Each of the two piston rods in a slide table pushes and pulls the moving end plate through a bushing that must pass thrust but no side load. From the rod's flat end, 6 mm across and tapped M3, the plate's web lies 2 to 5.5 mm ahead, with a slot 7 mm wide through it and recesses 11 mm wide on both sides, all open at the bottom, so that the plate drops over the bushings from above; the plate's front face is 8.5 mm ahead, and nothing may stand out of it. One rod pushes 79 N and pulls 59 N, in dry indoor air, and 12,000 bushings are needed a year.

A spool does this: flanges on both sides of the web pass the thrust, and a thin neck leaves it free sideways. I turn it from 303 bar, which cuts well and needs no plating.

The flanges are 10 mm across in 11 mm recesses and the neck is 6 mm in a 7 mm slot, so it floats 0.5 mm each way. The neck is 3.7 mm long on a 3.5 mm web. That 0.2 mm lets it slide sideways without much lost motion.

A countersunk M3 screw holds it to the rod. Its 6.8 mm countersink is wider than the neck, so it has to end inside the front flange: it is 1.7 mm deep, and the flange is 2.4 mm thick. The rear flange is 1.9 mm. Overall length is 8 mm, which keeps the front 0.5 mm below the plate's face.

The part in CadQuery (millimetres):

```python
"""Floating bushing: its front, with the countersink, is on z = 0, and its rear meets the rod's end at z = 8."""

import cadquery as cq

lead_in = 0.3
clearance_d = {1.6: 1.8, 3: 3.4, 4: 4.5}
plate_t = 8
front_recess = 3
rear_recess = 1.5
bushing_y, bushing_d, bushing_sink_d = 0.5, 10, 6.8
bushing_l, neck_d, neck_play = 8, 6, 0.1  # the neck floats in the web's slot
bushing_screw_d = 3
neck_zs = (front_recess - bushing_y - neck_play, plate_t - rear_recess - bushing_y + neck_play)

groove = (
    cq.Workplane("XY")
    .workplane(offset=neck_zs[0])
    .circle(bushing_d)
    .circle(neck_d / 2)
    .extrude(neck_zs[1] - neck_zs[0])
)

bushing = (
    cq.Workplane("XY")
    .circle(bushing_d / 2)
    .extrude(bushing_l)
    .cut(groove)
    .edges(cq.selectors.RadiusNthSelector(-1))
    .chamfer(lead_in)
    .faces("<Z")
    .workplane(origin=(0, 0, 0))
    .cskHole(clearance_d[bushing_screw_d], bushing_sink_d, 90)
)

result = bushing
```
